Background: a drone's landing leg is a carbon tube that folds on a hinge. This part joins tube and hinge. All distances run down the leg from the hinge axis.

- Fork: gap 13.4 mm, cheeks 29 mm long, with an M3 hinge screw. A web 8 mm behind the leg's centreline and another 8 mm above the axis are the stops at 0 and 75 degrees of fold.
- A locking plunger's 4 mm pin enters from the side at 22 mm.
- Rubber washers press on both sides round the hinge.
- Tube: 16 mm outside, 14 mm bore with a 0.4 mm chamfer at its upper end, starting at 32 mm. A 3 mm cross pin, parallel to the hinge, passes it at 44 mm.
- Worst load: 63 N upward and 32 N outward on the tip of a skid, 179 mm down the leg and 145 mm fore or aft of it.
- Outdoors, splashed with dilute farm liquids.
- Quantity: 80 a year.

A landing on the skid's tip bends the joint by 63 N x 145 mm = 9.1 N m. Even if the plug carried all of it at the cross pin's hole, its weakest section, the stress would be about 70 MPa with the outward load. That is too much for printed nylon and easy for 6061-T6, so the part is turned from bar, its flats and holes are milled, and it is anodised.

The head is 16 mm round with a domed end, so it can turn under the stop above. Flats 13 mm apart leave 0.2 mm on each side in the fork and run to 30.5 mm, just past its cheeks.

A 13.85 mm plug, 25 mm long, is bonded into the tube. A 9 mm bore saves weight but stops 4 mm below the shoulder. A 0.4 mm fillet eases that corner. Cross holes of 3.1, 4.1 and 3.1 mm take the hinge screw, plunger and pin.

The model, in build123d:

```python
"""Leg root. A domed hinge head with two flats, on a hollow plug that is bonded and pinned in the leg."""

from build123d import *

TUBE_D = 16
LOCK_PIN = 4
HEAD_L = 32
PLUG_L = 25
PLUG_D = 13.85
PLUG_BORE = 9
PLUG_FILLET = 0.4
FLATS, FLATS_L, LEG_PIN_D, LEG_PIN_DROP, PLUG_HOLLOW, PLUG_LEAD = 13, 30.5, 3, 12, 21, 0.8
LOCK_DROP = 22
LOW = (Align.CENTER, Align.CENTER, Align.MIN)
LEG_ROOT_HOLES = ((0, LEG_PIN_D + 0.1), (LOCK_DROP, LOCK_PIN + 0.1), (HEAD_L + LEG_PIN_DROP, LEG_PIN_D + 0.1))  # drop and diameter: hinge, plunger and pin

r, plug, end = TUBE_D / 2, PLUG_D / 2, -HEAD_L - PLUG_L
with BuildPart() as root:
    with BuildSketch(Plane.XZ) as profile:
        with BuildLine():
            Polyline((0, r), (0, end), (plug - PLUG_LEAD, end), (plug, end + PLUG_LEAD), (plug, -HEAD_L), (r, -HEAD_L), (r, 0))
            CenterArc((0, 0), r, 0, 90)
        make_face()
        fillet(profile.vertices().sort_by_distance((plug, -HEAD_L))[0], PLUG_FILLET)
    revolve(axis=Axis.Z)
    with Locations(*[(s * (FLATS + r) / 2, 0, -FLATS_L) for s in (1, -1)]):
        Box(r, TUBE_D, FLATS_L + r, align=LOW, mode=Mode.SUBTRACT)
    with Locations((0, 0, end)):
        Cylinder(PLUG_BORE / 2, PLUG_HOLLOW, align=LOW, mode=Mode.SUBTRACT)
    for drop, d in LEG_ROOT_HOLES:
        with Locations(Plane.YZ), Locations((0, -drop)):
            Hole(d / 2)

result = root.part
```
